- Keeps two ball bearings the right distance apart where a rover's levelling bar pivots in the nose of the body.
- Bearings: 10 × 22 × 6, inner rings about 13.8 mm across. Their outer rings stop on two ledges in a plastic housing, 11.5 mm apart.
- Through both runs a shaft of 9.98 mm, which is pushed in after the bearings and this part are in place. Its end has a 0.8 mm chamfer.
- Behind each ledge the housing is opened to 19 mm for a depth of 2 mm, clear of the inner ring. Over the 7.5 mm between, it has a plain 13.4 mm hole, and the part turns inside it with the shaft.
- An M6 bolt, tightened to 4 N m, clamps the inner rings against the part. The balls must not be loaded by it.
- The ledges are in a print, so their distance varies from one housing to the next.
- One a year, dry indoor use.

If the part is shorter than the distance between the ledges, the bolt pulls the inner rings together and loads the balls. So 11.5 mm is only its nominal length: it is cut off at 12 mm, faced down to the distance measured in its own housing, and chamfered last.

It is a plain sleeve of 6061-T6. The outside is 12.8 mm: it stays on the inner rings, and the 13.4 mm hole keeps it within 0.3 mm of the axis while no shaft is there. The bore is 10.1 mm, which slips over the shaft. A 0.3 mm chamfer at both ends of the bore, with the one on the shaft, lets the shaft find its way in blind.

At 4 N m the bolt pulls with about 4 / (0.2 × 0.006) = 3.3 kN. The end faces, less their chamfers, have 39 mm², so they see 86 MPa. The alloy takes that; a printed sleeve would creep and let the bolt go slack.

The model, in build123d:

```python
"""Bar spacer."""

from functools import cache
from build123d import *

BAR_BEARING = (10, 22, 6)
SPACER_D = 12.8
SPACER_BORE = 10.1
SPACER_LEAD = 0.3
BAR_STACK = 23.5
LOW = (Align.CENTER, Align.CENTER, Align.MIN)


def sleeve(d, hole, length):
    with BuildPart() as part:
        Cylinder(d / 2, length, align=LOW)
        Cylinder(hole / 2, length, align=LOW, mode=Mode.SUBTRACT)
    return part.part


def spacer(kind, stack):
    """Between the inner rings of a pivot; it is faced to the length between the two ledges, so that the bolt doesn't load the balls."""
    with BuildPart() as part:
        add(sleeve(SPACER_D, SPACER_BORE, stack - 2 * kind[2]))
        chamfer(part.edges().filter_by(GeomType.CIRCLE).group_by(SortBy.RADIUS)[0], SPACER_LEAD)
    return part.part


@cache
def make_bar_spacer():
    return spacer(BAR_BEARING, BAR_STACK)


result = make_bar_spacer()
```
